Inside a robot's wrist a short shaft takes drive from a mitre gear to a toothed belt, or back again. Two are used in each robot, so 240 a year. Distances are along the shaft from the point where the gears' axes cross.

- Mitre gear: hub from 13 to 28, bore 17 mm F7 (17.016 to 17.034) with a flat 7 mm from the axis, fixed by a set screw on that flat.
- A 1 mm shim ring follows, which sets the gear's mesh.
- Two ball bearings, 17 x 30 x 7, lie at 29 to 36 and 51 to 58. Their inner rings turn with the shaft and must not creep.
- Belt pulley: from 61 to 73, with the same bore, flat and set screw as the gear.
- Torque up to 4 N m in both directions, at about 3,000 rpm.
- Gear and pulley come off for service.

Everything on the shaft has a 17 mm bore, so I keep it one diameter from end to end: 60 mm long, turned from 42CrMo4. It needs no shoulder. Gear hub, shim and first bearing stack against each other, and bearings can go on from either end.

The diameter is 17.01 mm. That 0.01 grips the inner rings, while gear and pulley, bored slightly larger, still slide.

Each end has a milled flat, 7 mm from the axis, to drive its wheel and seat the set screw. The gear's flat is 15.5 mm long for a 15 mm hub, and the pulley's 12.5 for 12. Both stop short of the bearings, which sit on full round.

Torque hardly loads it: 4 N m on a 17 mm round is about 4 MPa. The bore of the gears and bearings sets the size, not strength. Small chamfers at the ends help the bearings start.

CAD program (FreeCAD, mm):

```python
"""J6 cross shaft."""

import FreeCAD as App
import Part
from FreeCAD import Vector

JOURNAL = 0.01

SMALL_MITRE = (24, 7, 13, 28, 26)
CROSS_D = 17
CROSS_FLAT = 7
PULLEY_W = 12
J6_BELT_Y = -67
NEAR_SHAFT = (SMALL_MITRE[2], -J6_BELT_Y + PULLEY_W / 2)
MITRE_L = SMALL_MITRE[3] - SMALL_MITRE[2]


def cross_shaft(ends):
    """From the mitre gear's face outward; each end has a flat."""
    length = ends[1] - ends[0]
    shaft = Part.makeCylinder((CROSS_D + JOURNAL) / 2, length)
    rims = [e for e in shaft.Edges if isinstance(e.Curve, Part.Circle)]
    shaft = shaft.makeChamfer(0.3, rims)
    for z0, z1 in cross_flats(ends):
        shaft = shaft.cut(Part.makeBox(CROSS_D - CROSS_FLAT, 2 * CROSS_D, z1 - z0, Vector(CROSS_FLAT, -CROSS_D, z0)))
    return shaft


def cross_flats(ends):
    return (0, MITRE_L + 0.5), (ends[1] - ends[0] - PULLEY_W - 0.5, ends[1] - ends[0])


result = cross_shaft(NEAR_SHAFT)
Part.show(result)
```
